Each of the two sliding guards on a bench crimping press runs 25 mm up and down on a pair of acetal sliders, and both need the same straight guide, 600 a year, on the flat front of a steel or aluminium block. The sliders are 20 mm long and span up to 72 mm over both; each has a foot 13.7 mm wide and 1.9 mm thick behind a neck 9.7 mm wide, and the guard's inner face passes 10 mm in front of the block. Counted from the guide's lower end, the lower block has M3 threads at 40 and 60 mm and the upper one at 40, 60 and 80 mm, while at 80 mm on the lower one a 2.5 mm key must pass through to a screw behind; the guard's drive pushes with 41 N, 53 mm to one side and 83 mm behind the block's front, and has a guide of its own there.

A constant C-section does the whole job, so I saw the rail from a 6063-T6 extrusion and drill it in a jig. At 600 a year the die for the profile pays, as no groove has to be milled.

The sliders need 72 + 25 = 97 mm, so the rail is 100 mm long. The groove is 14 mm wide inside with a 10 mm mouth, which gives the sliders 0.15 mm a side. If the guard's drive had no other guide, its 41 N x 53 mm = 2.2 N m would press the sliders, whose middles lie 52 mm apart, sideways with about 42 N each. It also pushes 87 mm behind the middle of their feet, and these 3.6 N m would press them against lips and floor with about 69 N each. The groove is strong enough for both, as 69 N bends the 1.5 mm lips with only 9 N/mm2 over a slider's length. But at a dry friction of 0.2 the sliders would hold the guard back with 2 x 0.2 x (42 + 69) = 44 N, more than the drive's 41 N, and the guard could jam. So it needs the drive's own guide as well as this rail.

The section is 17 mm wide and 6.5 mm high, so it stays 3.5 mm behind the guard. Its floor is 2.8 mm thick, enough to sink the heads of M3 countersunk screws out of the sliders' way.

Four holes at 20, 40, 60 and 80 mm suit both blocks. The pattern is symmetrical, so the rail can't be fitted upside down. On the lower block the hole at 80 mm stays empty and lets the key through.

The model, in OpenSCAD:

```openscad
// Guard rail. A C-profile along z, its back on y = 0.

$fn = 96;

SUNK_HEAD = 2.24;  // head diameter per screw diameter
SCREW = 3;
CLEAR = 3.4;
RAIL_W = 17;
RAIL_H = 6.5;
RAIL_L = 100;
RAIL_FLOOR = 2.8;
RAIL_LIP = 1.5;
RAIL_ROOM = 14;
RAIL_MOUTH = 10;
RAIL_HOLES = [20, 40, 60, 80];

eps = 0.01;

// Through hole along +z, its head sunk at z = 0.
module countersunk(d, depth) {
    head = SUNK_HEAD * d;
    translate([0, 0, -eps])
        cylinder(d = CLEAR, h = depth + 2 * eps);
    // 90 degree countersink
    translate([0, 0, -eps])
        cylinder(r1 = head / 2 + eps, r2 = 0, h = head / 2 + eps);
}

function mirrored(half) = concat(
    half,
    [for (i = [len(half) - 1 : -1 : 0]) [-half[i].x, half[i].y]]
);

lip = RAIL_LIP - RAIL_H;
half = [
    [RAIL_W / 2, 0],
    [RAIL_W / 2, -RAIL_H],
    [RAIL_MOUTH / 2, -RAIL_H],
    [RAIL_MOUTH / 2, lip],
    [RAIL_ROOM / 2, lip],
    [RAIL_ROOM / 2, -RAIL_FLOOR]
];

difference() {
    linear_extrude(RAIL_L)
        polygon(mirrored(half));
    for (z = RAIL_HOLES)
        translate([0, -RAIL_FLOOR, z])
            rotate([-90, 0, 0])
                countersunk(SCREW, RAIL_FLOOR);
}
```
